In a welding head, a small pinion sets the arc gap. Its motor stands still while the pinion slides back and forth with the weaving torch. This part carries the torque between them, inside a hollow shaft of 6.8 mm bore.

Distances are from the pinion's rear face, positive to the front.

- Pinion: 4 mm bore, from 0 to 5.8 mm, must not turn on the part.
- Ball bearing: 5 mm bore, from −5 to 0.
- Plain bush: 5 mm bore, from −70.5 to −65.5. The part is held endways against the bush's rear.
- Driving hub: bronze, from −92.5 to −82 at mid stroke, with 14 involute teeth of module 0.3 and 20° pressure angle inside.
- The part slides 8.5 mm each way through the hub.
- Torque is 0.3 N m, with peaks of 0.45 N m.
- One per head, 150 heads a year.

One shaft, 107.3 mm long, is turned from 303 stainless, and a spline is cut on its rear end. The front seat is 4.02 mm, a press fit in the pinion. The middle runs at 4.97 mm through bearing and bush, and a 0.8 mm groove behind the bush takes a clip.

The spline is 24 mm long, from −101.5 to −77.5 mm. At the front end of the stroke the whole hub is engaged, at the rear end 6.5 mm of it.

Between spline and clip the shaft is necked to 3.3 mm. That is under the spline's 3.47 mm root, so the cutter can run out. The neck also enters the hub at the rear end of the stroke, where the 4.97 mm part stops 0.95 mm short of it. The neck is the weakest section: 16 × 450/(π × 3.3³) = 64 MPa in shear at the peak, which 303 carries.

CAD program (CadQuery, mm):

```python
"""Spline shaft. Z points to the front, and the pinion's rear face lies at z = 11.5."""

from math import acos, cos, pi, radians, sin, tan
import cadquery as cq

PIN_D = 5  # bore of the bearing and the bush
PIN_PLAY = 0.03  # comes off the shaft
PRESS = 0.02  # on the front seat, over the pinion's bore
CARRIAGE_Z = -54
CARRIAGE_T = 10
CARRIAGE_BACK = CARRIAGE_Z - CARRIAGE_T / 2
PRESSURE_ANGLE = 20
BACKLASH = 0.05
SPLINE_MODULE, SPLINE_TEETH, SPLINE_Z = 0.3, 14, (-90, -66)  # involute spline
BASE_BACK = 9.5
BASE_FRONT = 17.5
BASE_PILOT = (14, 2)


def turned(corners):
    """Revolves the half section, given as (diameter, z), about Z."""
    points = [(d / 2, z) for d, z in corners]
    return cq.Workplane("XZ").polyline(points).close().revolve(360, (0, 0, 0), (0, 1, 0))


def flank(module, teeth, thinner, root, tip):
    """Three points (radius, half angle) on an involute tooth's flank, from root to tip."""
    pitch = module * teeth / 2
    base = pitch * cos(radians(PRESSURE_ANGLE))
    involute = lambda r: tan(acos(min(base / r, 1))) - acos(min(base / r, 1))
    low = max(root, base)
    return [(r, (pi * module / 2 - thinner) / 2 / pitch + involute(pitch) - involute(r)) for r in (low, (low + tip) / 2, tip)]


def gear_outline(sketch, module, teeth, thinner=BACKLASH, dedendum=1.25, grow=0):
    """An involute gear with a tooth on +X."""
    root, tip = module * (teeth / 2 - dedendum) + grow, module * (teeth / 2 + 1) + grow
    low, middle, high = flank(module, teeth, thinner, root, tip)
    for k in range(teeth):
        point = lambda r, a: (r * cos(2 * pi * k / teeth + a), r * sin(2 * pi * k / teeth + a))
        start = point(root, -low[1])
        sketch = sketch.lineTo(*start) if k else sketch.moveTo(*start)
        sketch = (
            sketch.lineTo(*point(low[0], -low[1]))
            .threePointArc(point(middle[0], -middle[1]), point(high[0], -high[1]))
            .lineTo(*point(*high))
            .threePointArc(point(*middle), point(*low))
            .lineTo(*point(root, low[1]))
        )
    return sketch.close()


PINION_BACK = BASE_BACK + BASE_PILOT[1]

shaft, groove, tip = PIN_D - PIN_PLAY, CARRIAGE_BACK - 0.05, SPLINE_MODULE * (SPLINE_TEETH + 2)
spline = turned([
    (0, BASE_FRONT - 0.2),
    (4 + PRESS, BASE_FRONT - 0.2),
    (4 + PRESS, PINION_BACK),
    (shaft, PINION_BACK),
    (shaft, groove),
    (4, groove),
    (4, groove - 0.8),
    (shaft, groove - 0.8),
    (shaft, groove - 2),
    (3.3, groove - 2),
    (3.3, SPLINE_Z[1]),
    (tip, SPLINE_Z[1]),
    (tip, SPLINE_Z[0]),
    (0, SPLINE_Z[0]),
])
spline = spline.faces(">Z").edges().chamfer(0.3)
spline = spline.faces("<Z").edges().chamfer(0.4)

gaps = cq.Workplane("XY", origin=(0, 0, SPLINE_Z[0])).circle(tip)
gaps = gear_outline(gaps, SPLINE_MODULE, SPLINE_TEETH, grow=0.01).extrude(SPLINE_Z[1] - SPLINE_Z[0])

result = spline.cut(gaps)
```
